Three aerials at the tail of a small quadcopter need a holder that keeps hold of them when they are tugged in a crash. It sits on a hexagonal post, 5.2 mm over its corners and 20 mm tall, under a cover whose seat is 22.5 mm above the post's foot, and one M3 screw passes down through cover and holder into the post's thread. From the post's foot (y aft, z up), two soft 3 mm tubes start at (±4.4, -2.4, 14), lean 44° back and spread 17° each way, and carry 0.8 mm aerials threaded from below; a 3.8 mm whip starts at (0, 6.8, 10) and leans 43° back, with a plug on its lead too big for any hole. An 8 mm capacitor lies aft from y = 8.6 with its axis at z = 4.1. The need is 500 a year.

Three sockets, two of them at compound angles, on one small body suit sintering in PA12, with no tool to pay for. The body is a 7.4 mm cap over the post, with a 5.6 mm bore and a 2.5 mm roof. The M3 screw clamps that roof between post and cover, so the holder needs no fastener of its own.

The tube sockets are 6 mm deep and the whip's 5 mm, all of them plain and 0.1 mm tight. Barbed rings can't do the holding. To bite 0.5 mm on the diameter they would stand only 0.2 mm high, where sintering needs about 0.5 mm to form a detail surely; at 0.5 mm they would leave a tube a 1.9 mm hole, 2.8 mm² for the 3.9 mm² of its own wall. So both tubes, before their aerials are threaded, and the whip, once its lead is laid in, are glued with cyanoacrylate over a polyolefin primer. The smallest bond is the whip's, (π × 3.8 - 1.1) × 3.9 = 42 mm² beside the slit, below the lead-in and above the 0.8 mm taper of the whip's foot. At only 1 N/mm², well under what this glue gives, it holds 42 N, some forty times the weight of the craft with its battery. The glue is put on the tube, not in the socket, so that the tight mouth wipes the surplus outward and the aerial's hole stays open. The price is that a torn tube or whip is replaced together with the holder. A 1.6 mm hole in each floor passes the aerial and lets the powder out.

The whip's plug fits no hole, so its socket has a 1.1 mm slit down the side through which the lead is laid. A 2.4 mm web ties this socket to the cap. The socket's underside is hollowed to clear the capacitor by 0.2 mm all round.

CAD program (CadQuery, mm):

```python
"""Antenna holder. A cap on the rear post, with sockets for the two tubes and the video whip. The post's foot is at (0, 20, 0)."""

import math
import cadquery as cq

M3_CLEAR = 3.2
POST_Y = 20
TAIL_BOSS = 7.4
POST_FLATS = 4.5
POST_L = 20
POST_D = POST_FLATS / math.cos(math.radians(30))
HOLDER_TOP, HOLDER_FOOT, HOLDER_PLAY = 22.5, 9.5, 0.4
TUBE_FOOT, TUBE_SPREAD, TUBE_LEAN = (4.4, 17.6, 14), 17, 44
TUBE_D = 3
SOCKET_D, SOCKET_L, SOCKET_FLOOR, AERIAL_HOLE = 5.4, 6, 1, 1.6
SOCKET_GRIP = 0.1  # each socket is tight, which steadies the tube or whip while its glue sets
WHIP_FOOT, WHIP_LEAN = (0, 26.8, 10), 43
WHIP_SLEEVE = (3.8, 19.5)
WHIP_SOCKET_D, WHIP_SOCKET_L, WHIP_SLIT = 5.8, 5, 1.1
CAN_D, CAN_L, CAN_AT = 8, 9, (28.6, 4.1)
SIDES = (1, -1)


def tube_place(side):
    """The foot of an antenna tube, with z along the tube."""
    foot = cq.Location((side * TUBE_FOOT[0], *TUBE_FOOT[1:]))
    lean = cq.Location((0, 0, 0), (1, 0, 0), -TUBE_LEAN)
    spread = cq.Location((0, 0, 0), (0, 1, 0), side * TUBE_SPREAD)
    return foot * lean * spread


WHIP_PLACE = cq.Location(WHIP_FOOT, (1, 0, 0), -WHIP_LEAN)
SOCKETS = [*((tube_place(side), SOCKET_D, SOCKET_L, TUBE_D) for side in SIDES), (WHIP_PLACE, WHIP_SOCKET_D, WHIP_SOCKET_L, WHIP_SLEEVE[0])]


def socket_bore(diameter, length):
    """The room in a socket: a lead-in, a plain wall to glue to, and the aerial's hole in the floor."""
    wall, below = (diameter - SOCKET_GRIP) / 2, -SOCKET_FLOOR - 1
    return (
        cq.Workplane("XZ")
        .polyline([(0, length), (wall + 0.3, length), (wall, length - 0.3), (wall, 0), (AERIAL_HOLE / 2, 0), (AERIAL_HOLE / 2, below), (0, below)])
        .close()
        .revolve(360, (0, 0), (0, 1))
    )


holder = cq.Workplane("XY", origin=(0, POST_Y, HOLDER_FOOT)).circle(TAIL_BOSS / 2).extrude(HOLDER_TOP - HOLDER_FOOT)

# web to the whip's socket
y, z = WHIP_FOOT[1:]
web = (
    cq.Workplane("YZ")
    .polyline([(POST_Y, z + 0.5), (y, z + 0.5), (y + 2, z + 4), (POST_Y, z + 8)])
    .close()
    .extrude(1.2, both=True)
)
holder = holder.union(web)

for place, outer, length, _ in SOCKETS:
    floor = cq.Plane(place * cq.Location((0, 0, -SOCKET_FLOOR)))
    holder = holder.union(cq.Workplane(floor).circle(outer / 2).extrude(length + SOCKET_FLOOR))
for place, _, length, bore in SOCKETS:
    holder = holder.cut(cq.Workplane(obj=socket_bore(bore, length).val().moved(place)))

# the whip's lead is laid in through this slit, since its plug passes no hole
slit_l = WHIP_SOCKET_D / 2 + 0.1
slit = cq.Workplane(cq.Plane(WHIP_PLACE * cq.Location((-slit_l, 0, -SOCKET_FLOOR)))).box(
    slit_l, WHIP_SLIT, WHIP_SOCKET_L + SOCKET_FLOOR, centered=(False, True, False)
)
holder = holder.cut(slit)

# the capacitor lies under this hollow
can = (
    cq.Workplane("XZ", origin=(0, CAN_AT[0] - HOLDER_PLAY, CAN_AT[1]))
    .circle(CAN_D / 2 + HOLDER_PLAY / 2)
    .extrude(-CAN_L)
)
holder = holder.cut(can)

foot = cq.Workplane(cq.Plane(origin=(0, POST_Y, HOLDER_FOOT), xDir=(1, 0, 0), normal=(0, 0, -1)))
bore = POST_D + HOLDER_PLAY
holder = holder.copyWorkplane(foot).cskHole(bore, bore + 2 * 0.3, 90, depth=POST_L - HOLDER_FOOT)
holder = holder.copyWorkplane(foot).hole(M3_CLEAR)

result = holder
```
